- Right-hand end of a router's gantry. Datum: the motor's axis; y rearwards, z up.
- NEMA 23 motor on the outer face: 38.1 pilot, M4 screws 47.14 square.
- M5 wheel axles at z -44 (y -60, -20, 20, 88). Below, at z -124 (y -60, 0, 88), axles sit in eccentrics with 7.1 spigots and 0.79 throw, which must tighten by about 1 mm.
- Beam: M5 at y 42 and 62, z -22, -2 and 18. Cable-chain support: M5 at y 98, z -19. Chain bracket: two M4 at z 0, y 74.5 and 85.
- The plate's edges stop on flanges 1,006 apart; travel is at least 800.
- At each stop, an 8 mm sleeve at z -64 has its centre 8 mm inside the plate's edge and crosses the plate's plane. The 9.5 mm screw head on its outer end trips a switch on the plate's outer face, held by two M2 screws 9.5 apart.
- Loads: 188 N belt pull, 130 N down.
- 500 a year.

Almost everything here is a hole in one plane, so the part is a flat 4 mm S235 plate, laser cut, with its threads and close holes drilled afterwards, then powder coated with those threads and holes plugged. Unplugged, 0.08 mm of powder a side would close a 7.2 mm hole to 7.04, too small for a 7.1 spigot. Four millimetres holds M4 threads for the motor and chain bracket without nuts.

The plate is 177 mm long, which leaves 1,006 - 177 = 829 mm of travel.

Upper axles get 5.2 mm holes, which fix the gantry's height. The lower ones get 7.2 mm holes for the eccentrics, set 0.74 forward of the axles and 0.27 above them. From there an eccentric can lift its wheel 1.06 mm to tighten and lower it 0.52 mm to ease.

Each end has a notch 13 deep and 11 high. It lets the sleeve pass through the plate's plane to the switch, with 1 mm left at the bottom of the notch when the plate is on its stop. The switches screw into M2 threads beside the notches.

CAD program (OpenSCAD, mm):

```openscad
/*
Switch gantry plate. The right plate; the strikers (sleeve and screw) enter its notches to reach the switches.

x is the brief's y, and y is its z plus 181, so the motor's axis stands at (0, 181). The outer face is at z = 4.
*/

$fn = 96;

CLEAR_M5 = 5.5;
CELL = 20;
FRAME_L = 1060;
RAIL_TOP = 127;
RAIL_SLOTS = [for (k = [0:2]) RAIL_TOP - CELL * (k + 0.5)];
PLATE = 4;
CORNER_FLANGE = 27;
WHEEL_RIDE = 10;
AXLE_HOLE = 5.2;
ECC_THROW = 0.79;
ECC_HOLE = 7.2;
ECC_BIAS = 20;  // short of mid-travel, which leaves 1.06 to tighten and 0.52 to ease
ECC_OFF = [-ECC_THROW * cos(ECC_BIAS), ECC_THROW * sin(ECC_BIAS)];  // from an axle to its eccentric's hole
MOTOR_BOLTS = 47.14;
PILOT_HOLE = 38.4;
MOTOR_HOLES = [for (i = [-1, 1], j = [-1, 1]) [i * MOTOR_BOLTS / 2, j * MOTOR_BOLTS / 2]];
PULLEY_Z = 181;
BEAM_BACK = 52;
BEAM_Z = 179;
BEAM_ENDS = [for (i = [-1, 1], j = [-1, 0, 1]) [BEAM_BACK + i * CELL / 2, BEAM_Z + j * CELL]];
GANTRY_FRONT = -72;
GANTRY_REAR = 105;
GANTRY_LOW = 47;
GANTRY_HIGH = 208;
GANTRY_OUTLINE = [
    [GANTRY_FRONT, GANTRY_LOW], [GANTRY_REAR, GANTRY_LOW], [GANTRY_REAR, 186],
    [76, GANTRY_HIGH], [-31, GANTRY_HIGH + 3], [GANTRY_FRONT, 148]
];
Y_IDLER = 20;
Y_UPPER = [for (y = [-60, -Y_IDLER, Y_IDLER, 88]) [y, RAIL_TOP + WHEEL_RIDE]];
Y_LOWER = [for (y = [-60, 0, 88]) [y, RAIL_TOP - 3 * CELL - WHEEL_RIDE]];
SUPPORT = [98, 162];
Y_STOP = FRAME_L / 2 - CORNER_FLANGE;  // both plates stop on the corner plates' flanges, which squares the gantry
Y_STRIKER = 495;
STRIKER_NOTCH = [13, 11];
STRIKER_R = 4.75;
SWITCH_PRESSED = 10.6;
SWITCH_HOLES = [[-4.75, 3], [4.75, 3]];
Y_TOUCH = -9;
BRACKET_HOLES = [[5.5, 13], [16, 13]];
Y_BRACKET = [69, 168];
GANTRY_EDGES = [[GANTRY_FRONT, -1], [GANTRY_REAR, 1]];

// Middle of a switch's base on a plate, for a striker whose near side stands at face when the axis is on its stop.
function switch_spot(face, z, way) = [face - way * SWITCH_PRESSED, z];

function switch_holes(face, z, way) =
    about([for (h = SWITCH_HOLES) [way * h[1], h[0]]], switch_spot(face, z, way));

function about(points, middle) = [for (p = points) p + middle];

// Holes through a flat piece.
module holes(points, d) {
    for (p = points) translate(p) circle(d = d);
}

// A shape with all its corners rounded.
module rounded(r) {
    offset(r = r) offset(delta = -r) children();
}

linear_extrude(PLATE) difference() {
    rounded(PLATE) polygon(GANTRY_OUTLINE);

    holes([[0, PULLEY_Z]], PILOT_HOLE);
    holes(concat(BEAM_ENDS, [SUPPORT]), CLEAR_M5);

    // threads stand at their major diameter
    holes(Y_UPPER, AXLE_HOLE);
    holes(about(Y_LOWER, ECC_OFF), ECC_HOLE);
    holes(about(MOTOR_HOLES, [0, PULLEY_Z]), 4);
    holes(about(BRACKET_HOLES, Y_BRACKET), 4);

    for (e = GANTRY_EDGES) {
        edge = e[0];
        way = e[1];
        face = edge - way * (Y_STOP - Y_STRIKER + STRIKER_R);
        holes(switch_holes(face, RAIL_SLOTS[0] + Y_TOUCH, way), 2);
        translate([edge, RAIL_SLOTS[0]])
            rounded(PLATE) square([2 * STRIKER_NOTCH[0], STRIKER_NOTCH[1]], center = true);
    }
}
```
